If a robot's turret overruns its swing, a lug on it must be stopped by something fixed in the cast-iron base. Both castings have to survive, and the stop may be sacrificed.

The base offers a vertical bore, Ø24 and 40 mm deep, 183 mm from the turning axis. Heights are from the face round that bore. The lug is 24 mm wide and its underside passes at 24 mm. Screw heads on the turret pass at 39 mm and must not be touched.

Two cases count. The drive may push against the stop with its peak torque of 1204 Nm, and that must leave no mark. A full-speed crash brings about 405 J, and the lug should see no more than about 40 kN. A fitter must be able to change the stop from above. 400 a year, plus spares.

This part should bend before the castings break, so it is turned from S355 and left soft. A hardened pin could snap and let the turret run on.

The pin is 77 mm long: 40 in the bore and 37 above it. That overlaps the lug by 13 mm and ends 2 mm below the passing screw heads.

Peak torque gives 1204 / 0.183 = 6.6 kN. Even if it acts at the pin's very tip, the bending stress at the root is about 180 MPa, roughly half of yield. In a crash I estimate that the pin bends 11 mm at 38 kN, which absorbs about 418 J. That needs a test.

The ground outside is 0.01 mm over the bore for a light press fit, and chamfers lead it in. An M8 thread in the top, 12 mm deep, is there for a puller.

The bore is closed below, so a flat, 0.5 mm deep along the pin's lowest 42 mm, lets the air out. Its top 2 mm stay in sight, and the fitter turns it to face the turning axis, where bending hardly strains the pin. It takes 9% off the surface that the bore grips.

The fit is light for the thread's sake. At 0.03 mm the bore would grip with about 84 MPa over 37 mm, so with a friction of 0.12, and less the flat's 9%, the pin would take some 26 kN to draw, and an M8 screw of class 8.8 bears 21 kN. At 0.01 mm it takes about 9 kN. A bent pin may sit tighter, so the crash test should end with pulling it.

The model, in FreeCAD:

```python
"""Stop pin, upright: z = 0 is its lower end, 40 below the face round the bore.
BOX_LOW and STOP_PIN_TOP are the heights of that face and of the pin's top above the floor."""

import math
import FreeCAD as App
import Part
from FreeCAD import Vector

COARSE = {8: 1.25}
POINT = math.tan(math.radians(20))  # of a 140 degree drill, times its radius


def turned(*corners):
    """Revolves corners (radius, z) about Z."""
    points = [Vector(r, 0, z) for r, z in corners]
    face = Part.Face(Part.makePolygon(points + points[:1]))
    return face.revolve(Vector(0, 0, 0), Vector(0, 0, 1), 360)


def tap(d, depth, level, above):
    """Cutter for a tapped hole and its pilot drill, down from level."""
    step = COARSE[d]
    r, core = d / 2, round(d - step + 0.01, 1) / 2
    z, deep = level - depth, level - depth - 3 * step
    return turned((0, level + above), (r, level + above), (r, z), (core, z), (core, deep), (0, deep - core * POINT))


BOX_LOW = 121
STOP_PIN_D = 24
STOP_PIN_SUNK = 40
STOP_PIN_TOP = 158
STOP_PIN_L, STOP_PIN_R = STOP_PIN_TOP - BOX_LOW + STOP_PIN_SUNK, STOP_PIN_D / 2 + 0.005  # a light press fit, which the puller's M8 screw can draw
STOP_PIN_PROFILE = [(0, STOP_PIN_L), (STOP_PIN_D / 2 - 1, STOP_PIN_L), (STOP_PIN_R, STOP_PIN_L - 1), (STOP_PIN_R, 2), (STOP_PIN_D / 2 - 1, 0), (0, 0)]

puller = tap(8, 12, STOP_PIN_L, above=1)
air_flat = Part.makeBox(1, 20, STOP_PIN_SUNK + 3, Vector(-0.5 - STOP_PIN_R, -10, -1))  # it faces the turning axis, and ends 2 above the bore

result = turned(*STOP_PIN_PROFILE).cut(puller).cut(air_flat)
Part.show(result)
```
